- Drives the port water jet of a rescue buoy; 800 a year.
- Turns anticlockwise seen from astern, at 5,800 to 6,000 rpm, on 1.6 N m (1.9 peak). It pushes forward with about 250 N.
- Datum: the thrust washer's aft face, against which the impeller is clamped.
- Shaft: 9.97 mm seat from there to 28 mm aft, then an M8 thread to 42 mm aft, for washer and lock nut.
- A cross pin, 3 mm in diameter and 20 mm long, lies 2 mm aft of the datum and carries the torque.
- The opposite jet turns the other way and has a 16 mm pin. Fitters must not be able to swap the pair.
- Duct bore at the blades: 91.9 mm. The fixed hub behind is 22 mm in diameter and starts 31.6 mm aft.
- Sea water with sand.

Twisted, foil-shaped blades at 800 a year suit investment casting, in aluminium A356. Three left-handed blades of 36 mm pitch each wrap 96°. That leaves 24° between them, so the wax die can open along the axis.

The blades thicken to 5 mm along the axis just outside the hub and 2.2 mm at the tip. The tips are cast 0.5 mm over size and turned to 90 mm, for a gap of 0.9 to 1 mm in the duct.

The hub is 30 mm long and 26 mm in diameter, tapering to 22 aft to meet the fixed hub. The nut clamps it against the thrust washer. The pin lies in a slot 4 mm deep, 0.5 mm clear of its floor, so it carries torque only: 1.9 N m puts about 127 N on each end, or 8 MPa.

The slot is long enough for the 20 mm pin. The opposite impeller's shorter slot won't accept it, so a swapped pair can't be assembled.

The model, in build123d:

```python
"""Port impeller. z = 0 is the hub's aft end and z points forward, so the brief's datum lies at z = 30."""

import math
from build123d import *

VANE_HUB_D = 22
IMPELLER_D, IMPELLER_PITCH, BLADES, BLADE_WRAP = 90, 36, 3, 96
HUB_L = 30
HUB_D = 26
HUB_TAPER = 5
BLADE_MID = 17  # along the hub
BLADE_FOIL = [(1.3, 1.1), (2.2, 1.3), (3.2, 1.6), (4.1, 1.9), (4.8, 2.1), (5, 2.2), (4.6, 2), (3.2, 1.6), (1, 1)]  # thickness along the axis at root and tip, in even steps from tail to nose
BLADE_NOSE_R = 0.5
BLADE_TAIL = BLADE_MID - IMPELLER_PITCH * BLADE_WRAP / 720  # the tails are cast as thin as they fill, then faced off at this height, which halves their edge
TIP_STOCK = 0.5  # the blades' tips are turned
PIN_D, PIN_SLOT_DEPTH = 3, 4  # the pin lies clear of the slot's floor and carries torque only
PORT, STARBOARD = -1, 1  # the impellers' hands
PIN_L = {PORT: 20, STARBOARD: 16}  # the starboard impeller can't seat on the port pin, so the pair can't be swapped
HUB_BORE = 10
BREAK = 0.5  # lead-in chamfers


def half_section(*points, rounded=(), radius=0):
    """The sketch of a round piece, from radii and heights; the corners listed as rounded get that radius."""
    with BuildSketch(Plane.XZ) as section:
        with BuildLine():
            Polyline(*points, close=True)
        make_face()
        for corner in rounded:
            fillet(section.vertices().sort_by_distance(corner)[0], radius)
    return section.sketch


def blade_section(angle, hand, corners):
    """A section in the plane through the axis at that angle, from radii and heights over the blade's helicoid."""
    turn, z = math.radians(hand * angle), BLADE_MID + IMPELLER_PITCH * angle / 360
    return Face(Wire.make_polygon([(r * math.cos(turn), r * math.sin(turn), z + over) for r, over in corners]))


def impeller_casting(hand):
    sections = []
    for k, (root, tip) in enumerate(BLADE_FOIL, -4):
        reach = IMPELLER_D / 2 + TIP_STOCK - 5 * (k / 4) ** 4
        flank = [(HUB_D / 2 - 1, root), (HUB_D / 2 + 1.5, root / 2), (reach, tip / 2)]
        sections.append(blade_section(BLADE_WRAP * k / 8, hand, [(r, -over) for r, over in flank] + flank[::-1]))
    with BuildPart() as blade:
        loft(sections)
        nose = blade.faces().filter_by(GeomType.PLANE).sort_by(Axis.Z)[-1]
        fillet(nose.edges().sort_by(SortBy.LENGTH)[-4:], BLADE_NOSE_R)
    with BuildPart() as casting:
        revolve(half_section((0, 0), (VANE_HUB_D / 2, 0), (HUB_D / 2, HUB_TAPER), (HUB_D / 2, HUB_L), (0, HUB_L)).rotate(Axis.Z, 180), Axis.Z)
        with PolarLocations(0, BLADES):
            add(blade.part)
    return casting.part


hand = PORT

casting = impeller_casting(hand)
with BuildPart() as wheel:
    add(casting)
    Cylinder(IMPELLER_D / 2, 2 * HUB_L + 2, rotation=(0, 0, 180), mode=Mode.INTERSECT)
    with BuildSketch():
        Circle(IMPELLER_D)
        Circle(HUB_D / 2 + BREAK, mode=Mode.SUBTRACT)
    extrude(amount=BLADE_TAIL, mode=Mode.SUBTRACT)
    with Locations((0, 0, HUB_L)):
        CounterSinkHole(HUB_BORE / 2, HUB_BORE / 2 + BREAK, counter_sink_angle=90)
    with BuildSketch(Plane.XY.offset(HUB_L)):
        SlotCenterToCenter(PIN_L[hand], PIN_D + 0.1)
    extrude(amount=-PIN_SLOT_DEPTH, mode=Mode.SUBTRACT)

result = wheel.part
```
